This cover closes the back of a sealed underwater servo, cools its motor and carries an idler. Measure from the middle of the seam, rearward.

- Body: 36 × 70 mm, corners R3, with M3 threads at ±15, ±32. Its lip stands 2 mm proud, 29.54 × 63.54 mm, lower end half-round, upper corners R11. A face O-ring lies outside the lip.
- Motor: 25 mm can, 17.25 below the middle, ending at 24.1. It sheds 7 W into the sea through you.
- Board and leads: 27 mm wide, from 8 below to 30 above the middle, upper corners R9.5, back to 23.5.
- Idler sleeve: bore 7.1 mm, 4.1 deep, seated on your rear face 17 above the middle. Its M3 screw stops 0.3 mm above that face. Side load 180 N, 2.3 mm above it.

Outside pressure is 3 MPa, 3.75 in test. Screw heads stay inside the outline, and the rear face within 30 mm. 500 a year.

Heat and pressure both point to 6061-T6, milled as a 27 mm cup and hard anodised against the sea.

The motor's bore is 25.3 mm, which leaves 0.15 mm all round for thermal paste. The bay for board and leads is 29.6 mm wide and 23.8 deep, with 3.2 mm of wall and floor. As a built-in strip the floor sees 3 × 29.6² / (2 × 3.2²) = 128 MPa. Behind the motor 2.6 mm remains, at up to 142 MPa, and the alloy yields near 275.

A recess 2.1 mm deep takes the lip, and its half-round end stops the cover going on upside down. Corner reliefs 3.2 mm deep sink the 3 mm screw heads.

The idler's stub is part of the cover, 7 mm across and 4 high, so no joint there can leak. Its M3 thread is blind, in a flat-bottomed hole 6 mm deep, which leaves 27 + 4 − 6 − 23.8 = 1.2 mm to the bay. The hole's end must be milled flat, as a 118° drill taken to that depth would leave only 0.45 mm. The pressure test must prove that spot.

CAD program (build123d, mm):

```python
"""Rear cover."""

import math
from typing import NamedTuple
from build123d import *

WIDTH, HEIGHT, EDGE_R = 36, 70, 3
FRONT_L, BODY_L, REAR_L = 9, 42, 27
BODY_Y = FRONT_L
REAR_Y = BODY_Y + BODY_L
END_Y = REAR_Y + REAR_L
FACE_CHAMFER, SEAM_CHAMFER, LEAD, THREAD_LEAD = 0.5, 0.15, 0.3, 0.1
RELIEF, RELIEF_R, RELIEF_DEPTH = 6.4, 3.4, 3.2
CORNERS = [(sx * (WIDTH / 2 - EDGE_R), sy * (HEIGHT / 2 - EDGE_R)) for sx, sy in ((1, 1), (-1, 1), (-1, -1), (1, -1))]
PITCH = {2: 0.4, 3: 0.5, 4: 0.7, 8: 1, 14: 1}
CLEAR = {2: 2.2, 3: 3.4}
WALL = 3.2
ROOM_R = 11
ROOM_W, ROOM_H = WIDTH - 2 * WALL, HEIGHT - 2 * WALL
REAR_SPIGOT = 2
SPIGOT_GAP = 0.1
LIP_Y = REAR_Y + REAR_SPIGOT


class Gear(NamedTuple):
    """Spur teeth of 20 degrees; backlash is taken off each tooth."""
    module: float
    teeth: int
    shift: float
    backlash: float = 0.03

    @property
    def pitch_r(self):
        return self.module * self.teeth / 2

    @property
    def tip_r(self):
        return self.pitch_r + self.module * (1 + self.shift)

    @property
    def root_r(self):
        return self.tip_r - 2.25 * self.module

    @property
    def base_r(self):
        return self.pitch_r * math.cos(PRESSURE)

    def half_tooth(self, r):
        """Half the angle that a tooth spans at radius r."""
        thick = self.module * (math.pi / 2 + 2 * self.shift * math.tan(PRESSURE)) - self.backlash
        roll = math.acos(min(1, self.base_r / r))
        return math.degrees(thick / (2 * self.pitch_r) + math.tan(PRESSURE) - PRESSURE - math.tan(roll) + roll)


PRESSURE = math.radians(20)
MOTOR_PINION, WHEEL_1 = Gear(0.3, 13, 0.4, 0.02), Gear(0.3, 82, -0.4, 0.04)
PINION_1, WHEEL_2 = Gear(0.4, 11, 0.35, 0.02), Gear(0.4, 60, -0.35, 0.04)
PINION_2, WHEEL_3 = Gear(0.6, 12, 0.4), Gear(0.6, 42, -0.4)
PINION_3, OUTPUT_GEAR = Gear(0.8, 13, 0.3), Gear(0.8, 32, -0.3)
OUTPUT_UP = 17
GEAR_3_UP = OUTPUT_UP - OUTPUT_GEAR.pitch_r - PINION_3.pitch_r
GEAR_2_UP = GEAR_3_UP - WHEEL_3.pitch_r - PINION_2.pitch_r
GEAR_1_UP = GEAR_2_UP + WHEEL_2.pitch_r + PINION_1.pitch_r
MOTOR_UP = GEAR_1_UP - WHEEL_1.pitch_r - MOTOR_PINION.pitch_r
GEAR_GAP = 0.3
OUTPUT_GEAR_Y, OUTPUT_GEAR_W = 13.4, 11.5
WHEEL_3_Y = OUTPUT_GEAR_Y + OUTPUT_GEAR_W + GEAR_GAP
WHEEL_3_W = 7.5
WEB_Y, WEB_T = WHEEL_3_Y + WHEEL_3_W + GEAR_GAP, 4.6
WEB_BACK_Y = WEB_Y + WEB_T
WHEEL_2_Y = WEB_BACK_Y + GEAR_GAP
WHEEL_2_W = 3.6
WHEEL_1_Y = WHEEL_2_Y + WHEEL_2_W + GEAR_GAP
WHEEL_1_W = 2
PLATE_Y, PLATE_T = WHEEL_1_Y + WHEEL_1_W + GEAR_GAP, 3
MOTOR_D = 25
MOTOR_L = 28
MOTOR_Y = PLATE_Y + PLATE_T
MOTOR_SEAT_D, MOTOR_SEAT_Y = MOTOR_D + 0.3, MOTOR_Y + MOTOR_L + 0.3
BAY_BOTTOM, BAY_R, BAY_Y = -14, 7.2, END_Y - WALL  # the room of board and leads
STUB_AXLE_D = 7
STUB_AXLE_L = 4
AXLE_THREAD = 4.5
UP = (Align.CENTER, Align.CENTER, Align.MIN)


def half_section(points):
    """A sketch of (radius, z) points, to be revolved about Z."""
    with BuildSketch(Plane.XZ) as section:
        with BuildLine():
            Polyline(*dict.fromkeys(points), close=True)
        make_face()
    return section.sketch


def pocket(z, width, bottom, top, radius, top_radius=None):
    """A sketch at z of a rounded rectangle, centred across the case; its top corners may have a radius of their own."""
    top_radius = top_radius or radius
    low, high = bottom + radius, top - top_radius
    with BuildSketch(Plane.XY.offset(z)) as outline:
        with Locations((0, (low + high) / 2)):
            Rectangle(width, high - low)
        for r, y in ((radius, low), (top_radius, high)):
            with Locations((0, y)):
                Circle(r) if math.isclose(2 * r, width) else SlotOverall(width, 2 * r)
    return outline.sketch


def keyed_room(z, grow=0.0):
    """The case's inner outline at z, with a half-round lower end, grown all round."""
    return pocket(z, ROOM_W + 2 * grow, -ROOM_H / 2 - grow, ROOM_H / 2 + grow, ROOM_W / 2 + grow, ROOM_R + grow)


def holes(places, z, way, steps, lead=0.0, point=False):
    """Cuts stepped holes from z, along +Z (way 1) or -Z. steps: (diameter, depth); point: a 118 degree drill ends them."""
    mouth, last = steps[0][0] / 2, steps[-1]
    profile, start = [(0, 0), (mouth + lead, 0)], lead
    for d, depth in steps:
        profile += [(d / 2, start), (d / 2, depth)]
        start = depth
    profile.append((0, last[1] + point * last[0] / 2 / math.tan(math.radians(59))))
    with BuildPart() as cutter:
        revolve(half_section([(r, way * depth) for r, depth in profile]), Axis.Z)
    with Locations(*[(x, y, z) for x, y in places]):
        add(cutter.part, mode=Mode.SUBTRACT)


def tap_drill_depth(d, thread):
    return thread + 3 * PITCH[d]


def rim_at(part, z):
    """The outer edges of the largest flat face at z."""
    return part.faces().filter_by(Plane.XY).filter_by_position(Axis.Z, z - 0.01, z + 0.01).sort_by(SortBy.AREA)[-1].outer_wire().edges()


def corner_reliefs(z):
    with BuildSketch(Plane.XY.offset(z)) as reliefs:
        with GridLocations(WIDTH, HEIGHT, 2, 2):
            RectangleRounded(2 * RELIEF, 2 * RELIEF, RELIEF_R)
    return reliefs.sketch


axle_top = REAR_L + STUB_AXLE_L
with BuildPart() as cover:
    with BuildSketch():
        RectangleRounded(WIDTH, HEIGHT, EDGE_R)
    extrude(amount=REAR_L)
    chamfer(rim_at(cover, 0), SEAM_CHAMFER)
    chamfer(rim_at(cover, REAR_L), FACE_CHAMFER)
    extrude(corner_reliefs(REAR_L), -RELIEF_DEPTH, mode=Mode.SUBTRACT)
    holes(CORNERS, 0, 1, [(CLEAR[3], REAR_L)])
    # Recess for the body's lip, the motor's seat and the board's bay
    extrude(keyed_room(0), REAR_SPIGOT + SPIGOT_GAP, mode=Mode.SUBTRACT)
    chamfer(cover.faces().sort_by(Axis.Z)[0].inner_wires().sort_by(SortBy.LENGTH)[-1].edges(), LEAD)
    holes([(0, MOTOR_UP)], REAR_SPIGOT + SPIGOT_GAP, 1, [(MOTOR_SEAT_D, MOTOR_SEAT_Y - LIP_Y - SPIGOT_GAP)], LEAD)
    extrude(pocket(0, ROOM_W, BAY_BOTTOM, ROOM_H / 2, BAY_R, ROOM_R), BAY_Y - REAR_Y, mode=Mode.SUBTRACT)
    # Stub axle of the idler; its thread is blind
    with Locations((0, OUTPUT_UP, REAR_L)):
        Cylinder(STUB_AXLE_D / 2, STUB_AXLE_L, align=UP)
    chamfer(rim_at(cover, axle_top), LEAD)
    holes([(0, OUTPUT_UP)], axle_top, -1, [(3, AXLE_THREAD), (3 - PITCH[3], tap_drill_depth(3, AXLE_THREAD))], THREAD_LEAD)

result = cover.part
```
